An M6 bolt holds a 15 mm plywood board under an aluminium frame tube, and its clamp of about 3 kN must bypass both the wood, which swells in the wet, and the tube's hollow. Measured up from the steel washer at the bolt's head, the board lies between 2 and 17 mm, the tube's underside is at 17 mm, and the inner face of its upper wall is at 35.5 mm. The joint is outdoors under a robot. With four bolts to a robot, eight of these parts are needed a year.

The clamp must run from the washer to the tube's upper wall in one piece, so the length is fixed at 35.5 mm. What remains to choose is the section.

The bore is 7 mm, which leaves 0.5 mm all round the M6 bolt. A 1.5 mm wall brings the outside to 10 mm and gives a ring of 40 mm². Under 3 kN that is 75 MPa, well below the yield of 6063-T6. A smaller outside also means a smaller hole in the tube's lower wall, which the bolt already weakens.

Aluminium like the frame's avoids a second metal against the tube in the wet. Tube of this size is a stock section, so each sleeve is only sawn to length. The ends must be square, since they carry the clamp.

The model, in build123d:

```python
"""Large sleeve."""

from build123d import *

UP = (Align.CENTER, Align.CENTER, Align.MIN)
TYRE_D = 215
AXLE_Z = TYRE_D / 2
TUBE, TUBE_WALL = 20, 1.5
FRAME_Z = AXLE_Z + 30  # underside
SLEEVE_D = {5: 9, 6: 10, 8: 12}
SLEEVE_WALL = 1.5
SLEEVE_L = TUBE - TUBE_WALL
TAIL_T = 15
TAIL_Z = FRAME_Z - TAIL_T
CUSHION_GAP = 2
TAIL_SLEEVE_Z = TAIL_Z - CUSHION_GAP
TAIL_SLEEVE_L = FRAME_Z + SLEEVE_L - TAIL_SLEEVE_Z
d = SLEEVE_D[6]
bore = SLEEVE_D[6] - 2 * SLEEVE_WALL
length = TAIL_SLEEVE_L

with BuildPart() as part:
    Cylinder(d / 2, length, align=UP)
    Hole(bore / 2)

result = part.part
```
